In a pallet truck's lift, a cross tube turns by 40° and pushes a long rod in each fork. A pair of these levers grips each rod's end. Datum: the tube's axis, forks lowered; x toward the fork tips, z up.

- Tube: steel, 54 mm outside where the levers sit. The inner lever stands against a 60 mm shoulder, and the tube ends 1 mm beyond the outer one.
- Rod pin: 25 mm, at x = −26, z = −42. A 5 mm spring pin must be able to lock it in the lever.
- Rod eye: 30 mm wide, with 1 mm of play each side, between the two levers. With the forks lowered it passes 1.6 mm under the tube.
- Rod force: 35 kN a pair, nearly level, at full load.
- Room: 75 mm below the axis, 45 mm ahead of it, and 14 mm of width a lever.
- 1,200 a year.

Half the rod's force, 17.5 kN, comes to each lever. In 12 mm plate on a 25 mm pin that is 58 MPa of bearing, comfortable for S355. The shape is flat, so it is laser-cut and welded to the tube.

A belt round two circles gives the outline: 39 mm radius at the tube and 22 mm at the pin. That leaves 11.8 mm of ring round the tube, 9.5 mm round the pin and nearly 10 mm between the holes. At the mouth of the weld bevel the first is 5.8 mm and the last 3.7, but the rod presses the pin rearward, not toward the tube.

The tube hole is 54.4 mm, so the lever slides on before welding. The torque is greatest when the pin passes under the tube, about 17.5 kN x 49 mm = 860 N m, and goes through a weld all round. The inner lever has room for a 5 mm fillet against the tube's shoulder. With a plain hole the outer lever would have no room for a weld all round: only 1 mm of tube stands beyond it, and on its other face the rod eye passes close under the tube. A 5 mm fillet would fit there round the other three quarters, and 32 kN at the tube's surface over 3.5 mm x 127 mm is 72 MPa. But the gap lies toward the pin, so with the rod's direct push the fillet's ends would carry nearly 150 MPa, and a fillet bears only about 120 for 250,000 full lifts. So the tube hole has a 6 mm x 45° bevel on one face, milled after the laser. On the outer lever it lies away from the eye and is filled all round, no higher than the tube's end; with 4 mm of sound throat the torque then gives 47 MPa, and the push 26 more. The inner lever is the same piece and faces the same way: the bevel's mouth is 66.4 mm wide, so only the plain face can stand against the 60 mm shoulder, and the bevel, here toward the eye, stays empty. For the other fork's rod both levers are turned over, and the spring pin's hole comes square to the other flank. The pin hole is reamed in line with its partner afterwards. A 5 mm cross hole runs through the pin's axis, square to the lever's straight flank, so the drill starts on a nearly flat face.

CAD program (FreeCAD, mm):

```python
"""Crank lever, drawn from the side: its y is the brief's z, and its thickness lies along z, half each side of 0."""

import math
import FreeCAD as App
import Part
from FreeCAD import Vector


def sin(angle):
    return math.sin(math.radians(angle))


def cos(angle):
    return math.cos(math.radians(angle))


def spoke(radius, angle):
    return Vector(radius * cos(angle), radius * sin(angle), 0)


def heading(start, end):
    return math.degrees(math.atan2(end[1] - start[1], end[0] - start[0]))


LUG_T = 12
SPRING_PIN_D = 5  # ISO 8752: it locks the rod pin
ROD_PIN_BORE = 25
TUBE_END_D = 54
LEVER = (-26, -42)
LEVER_HUB_R = 39
LEVER_R = 22
WELD_BEVEL = 6  # at 45 degrees; on both levers of a pair it faces the tube's end


def lobes(*circles):
    """The belt round circles (x, y, radius) given anticlockwise."""
    pairs = list(zip(circles, circles[1:] + circles[:1]))
    ways = [flank(a, b) for a, b in pairs]
    edges = []
    for k, (a, b) in enumerate(pairs):
        come, go = ways[k - 1], ways[k]
        middle = come + (go - come) % 360 / 2
        edges.append(Part.Arc(*(Vector(*a[:2], 0) + spoke(a[2], w) for w in (come, middle, go))).toShape())
        edges.append(Part.LineSegment(*(Vector(*c[:2], 0) + spoke(c[2], go) for c in (a, b))).toShape())
    return Part.Face(Part.Wire(edges))


def disc(diameter, point):
    """A round hole's tool, through the lever's thickness."""
    return Part.makeCylinder(diameter / 2, LUG_T + 2, Vector(*point, -LUG_T / 2 - 1))


def flank(one, other):
    """The way that the belt faces between two circles (x, y, radius) of lobes."""
    return heading(one, other) - math.degrees(math.acos((one[2] - other[2]) / math.dist(one[:2], other[:2])))


def lock_hole(point, way, z=0):
    """For a spring pin: through the point, in the plane at z."""
    return Part.makeCylinder(SPRING_PIN_D / 2, 80, Vector(*point, z) - spoke(40, way), spoke(1, way))


LEVER_LOBES = ((0, 0, LEVER_HUB_R), (*LEVER, LEVER_R))
LEVER_LOCK_WAY = flank(*LEVER_LOBES[::-1])


def make_crank_lever():
    profile = lobes(*LEVER_LOBES).translated(Vector(0, 0, -LUG_T / 2))
    lever = profile.extrude(Vector(0, 0, LUG_T))
    lever = lever.cut(disc(TUBE_END_D + 0.4, (0, 0)))
    lever = lever.cut(disc(ROD_PIN_BORE, LEVER))
    lever = lever.cut(lock_hole(LEVER, LEVER_LOCK_WAY))
    rounds = [e for e in lever.Edges if isinstance(e.Curve, Part.Circle)]
    bevelled = [e for e in rounds if abs(2 * e.Curve.Radius - TUBE_END_D - 0.4) < 1e-3 and e.Curve.Center.z > 0]
    return lever.makeChamfer(WELD_BEVEL, bevelled)


result = make_crank_lever()
Part.show(result)
```
